We need a back for a table cabinet whose glazed door tips it forward when open. The back closes the rear and balances the door, so it must weigh at least 1 kg. We build 2,000 a year, for heated rooms.

It drops into a rebate 390 mm wide, 312 mm high and 12 mm deep, and nothing may stand out behind. From the centre, pilots for 2.5 x 25 mm wood screws lie at 110 mm left and right, 151 mm up and down; and at 190 mm left and right, 75 mm up and down.

It carries the power inlet and switch. Seen from behind they go low on the right, near 130 mm across and 115 mm down, where there is room inside. The socket has an M8 thread 8 mm long, for a 4 mm nut and a 1 mm washer 24 mm across. The 19 x 13 snap-in rocker has a square-cornered 19 x 12.7 mm body, grips a 3 mm wall and stands 5 mm proud.

Weight sets the thickness. MDF that fills the 12 mm rebate, 389.4 x 311.4 mm with 0.3 mm of play all round, weighs about 1.1 kg at 0.75 g/cm³. At 10 mm it would be 0.9 kg, too light.

Socket and rocker both want a wall of 3 mm: the socket's thread has 8 - 4 - 1 = 3 mm left for it. So a pocket of 56 x 24 mm is routed 9 mm deep from outside. It also sinks the rocker 4 mm below the surface. The pocket's corners have a 4 mm radius for the cutter.

The socket's hole is 8.4 mm. The rocker's cut-out is 19.4 x 13.1 mm, with a 3 mm relief in each corner, because a router can't leave the square corner the body needs.

Eight countersunk holes take the screws. They lie only 4.7 mm from the panel's edge, so the screws mustn't be overtightened. The panel is lacquered.

The part in FreeCAD (millimetres):

```python
"""Back panel. The outer face is z = 0, y points down."""

import FreeCAD as App
import Part
from FreeCAD import Vector

WIDTH = 400
HEIGHT = 322
BOARD_T = 15
LIP = 5
GLUE_PLAY = 0.3
SCREW_CLEAR = 2.8
SCREW_HEAD = 5
BACK_T, BACK_W, BACK_H = 12, WIDTH - 2 * LIP - 2 * GLUE_PLAY, HEIGHT - 2 * LIP - 2 * GLUE_PLAY
BACK_SCREW_IN, BACK_SCREW_X, BACK_SCREW_Z = (LIP + BOARD_T) / 2, 110, 75
BACK_SCREWS = [(a * x, b * y) for a in (-1, 1) for b in (-1, 1)
               for x, y in ((BACK_SCREW_X, HEIGHT / 2 - BACK_SCREW_IN), (WIDTH / 2 - BACK_SCREW_IN, BACK_SCREW_Z))]
INLET_AT, INLET, INLET_DEPTH, INLET_R = (-130, 115), (56, 24), BACK_T - 3, 4
JACK_AT, JACK_D = (INLET_AT[0] - 15, INLET_AT[1]), 8.4  # 5.5 x 2.1 barrel socket, M8 x 1, fed by a 12 V 1.5 A wall adapter
ROCKER_AT, ROCKER_CUT, RELIEF_D = (INLET_AT[0] + 11, INLET_AT[1]), (19.4, 13.1), 3  # for a 19 x 13 snap-in rocker

DOWN = Vector(0, 0, -1)


def block(at, size, depth):
    """Box centred on a point of the outer face, going depth into the panel."""
    return Part.makeBox(size[0], size[1], depth,
                        Vector(at[0] - size[0] / 2, at[1] - size[1] / 2, -depth))


def bore(x, y, d):
    """Cylinder through the whole panel."""
    return Part.makeCylinder(d / 2, BACK_T, Vector(x, y, 0), DOWN)


inlet = block(INLET_AT, INLET, INLET_DEPTH)
inlet = inlet.makeFillet(INLET_R, [e for e in inlet.Edges if e.BoundBox.ZLength > INLET_DEPTH / 2])

panel = block((0, 0), (BACK_W, BACK_H), BACK_T)
for x, y in BACK_SCREWS:
    # 90 degree countersink, as deep as its radius
    head = Part.makeCone(SCREW_HEAD / 2, 0, SCREW_HEAD / 2, Vector(x, y, 0), DOWN)
    panel = panel.cut(bore(x, y, SCREW_CLEAR).fuse(head))
panel = panel.cut(inlet)
panel = panel.cut(bore(*JACK_AT, JACK_D))
panel = panel.cut(block(ROCKER_AT, ROCKER_CUT, BACK_T))
for a in (-1, 1):
    for b in (-1, 1):
        panel = panel.cut(bore(ROCKER_AT[0] + a * (ROCKER_CUT[0] - RELIEF_D / 2) / 2,
                               ROCKER_AT[1] + b * (ROCKER_CUT[1] - RELIEF_D / 2) / 2,
                               RELIEF_D))

result = panel.removeSplitter()
Part.show(result)
```
